This rocker turns the travel of a finger wheel into a smaller travel of a hand plane's blade. Datum: its pivot, a fixed 3 mm pin 7 mm below the flat bed the blade slides on.

- It passes through a slot 6.4 mm wide in the block under the blade. The block's underside is 4.7 mm below the pivot, parallel to the bed.
- Above, it passes through the 2.2 mm thick blade in a lengthwise slot 11 mm wide. It drives a window in a 2 mm strip fixed on top of the blade, 4.1 mm along the bed and 14 mm across. The strip's mid-plane is 10.2 mm from the pivot.
- Below, it follows a groove in the wheel: 7.5 mm wide, neck 9 mm, flanks 14 mm across. The wheel's axis passes 18.4 mm from the pivot, at 33 degrees to the bed.
- The blade moves 2.4 mm down and 1.6 mm up, against 180 N. It may also turn 1.7 degrees either way, which carries its slot and the window 2.4 mm sideways at the rocker.
- Make 20,000 a year.

A slim tip, a narrow hub and a wide fork in one small piece would need much milling. Metal injection moulding in 42CrMo4 forms them together, and only the pivot is drilled and reamed, to 3.03 mm.

The middle is 6 mm wide for the 6.4 mm slot. Below the block it widens to a 15.4 mm fork with a 9.4 mm gap over the wheel's neck. The fork's round ends sit 17 mm from the pivot, so 180 N at the tip becomes 180 x 10.2 / 17 = 108 N at the wheel.

The tip is a 4 mm round in the 4.1 mm window, so its play stays at 0.1 mm as it swings. Draft makes it slightly thicker in the middle, which lets the blade turn sideways. Bending is highest where the tip leaves the hub: 180 N x 6 mm on a section 4.4 x 6 mm gives about 55 MPa.

The model, in CadQuery:

```python
"""Yoke.

The origin is the middle of the pivot, whose axis is y. z runs up the fork's arm,
so the bed's normal leans 34.7 degrees from z toward -x.
"""

from math import radians, tan
import cadquery as cq

DRAFT = 1.5
POCKET_DRAFT = 2
YOKE_BORE = 3.03
BED_ANGLE = 48
IRON_T = 2.2
BREAKER_T = 2
YOKE_DEPTH = 7
YOKE_ARM = 17
YOKE_LEAN = 13.3
YOKE_END_D = 7.6
YOKE_TIP, YOKE_TIP_D, YOKE_HUB_D = YOKE_DEPTH + IRON_T + BREAKER_T / 2, 4, 8.5
YOKE_W, FORK_W, FORK_GAP, FORK_ROOT = 6, 15.4, 9.4, 12.5  # the fork swings clear of the collar as the wheel is screwed on or off


def mirrored(half):
    """The whole outline of a piece that is symmetric about its x axis."""
    return [(x, -y) for x, y in half] + half[::-1]


def outline(corners):
    return cq.Sketch().polygon(corners + corners[:1])


def corners_at(x0, x1):
    """Selects the corners of an outline between two x positions."""
    return cq.selectors.BoxSelector((x0, -50, -1), (x1, 50, 1))


def fork_gap():
    """The room between the yoke's prongs, for the wheel's neck."""
    gap = outline(mirrored([(-FORK_ROOT, FORK_GAP / 2), (-FORK_ROOT - 40, FORK_GAP / 2 + 40 * tan(radians(POCKET_DRAFT)))]))
    gap = gap.vertices(corners_at(-FORK_ROOT - 0.1, -FORK_ROOT + 0.1)).fillet(4.2).reset()
    return cq.Workplane("ZY", origin=(YOKE_END_D, 0, 0)).placeSketch(gap).extrude(2 * YOKE_END_D)


drilled = True

height = FORK_W / 2 + 1

arm_side = (
    outline([(-2, 0), (-1.4, -YOKE_ARM), (1.7, -YOKE_ARM), (2.2, -11), (4, -6), (4, 0)])
    .vertices(cq.selectors.BoxSelector((2, -12, -1), (5, -5, 1)))
    .fillet(5)
    .reset()
)
arm = cq.Workplane("XZ").placeSketch(arm_side).extrude(height, taper=DRAFT)

# the round tip stands square to the bed
tip = (
    cq.Workplane("XZ")
    .transformed(rotate=(0, 0, BED_ANGLE - YOKE_LEAN))
    .polyline([(-2.8, 0), (2.8, 0), (1.4, YOKE_TIP), (-1.4, YOKE_TIP)])
    .close()
    .extrude(height, taper=DRAFT)
    .moveTo(0, YOKE_TIP)
    .circle(YOKE_TIP_D / 2)
    .extrude(height, taper=DRAFT)
)

# draft crowns the tip, so the blade can swing
yoke = (
    cq.Workplane("XZ")
    .circle(YOKE_HUB_D / 2)
    .extrude(height, taper=DRAFT)
    .union(arm)
    .moveTo(0, -YOKE_ARM)
    .circle(YOKE_END_D / 2)
    .extrude(height, taper=DRAFT)
    .union(tip)
    .mirror("XZ", union=True)
)

front = (
    outline(mirrored([(-25, FORK_W / 2), (-FORK_ROOT, FORK_W / 2), (-10.3, YOKE_W / 2), (15, YOKE_W / 2)]))
    .vertices(corners_at(-FORK_ROOT - 0.1, -FORK_ROOT + 0.1))
    .fillet(3)
    .reset()
    .vertices(corners_at(-10.4, -10.2))
    .fillet(1)
    .reset()
)
yoke = yoke.intersect(cq.Workplane("ZY", origin=(20, 0, 0)).placeSketch(front).extrude(40))
yoke = yoke.cut(fork_gap())
if drilled:
    yoke = yoke.cut(cq.Workplane("XZ", origin=(0, YOKE_W, 0)).circle(YOKE_BORE / 2).extrude(2 * YOKE_W))

result = yoke
```
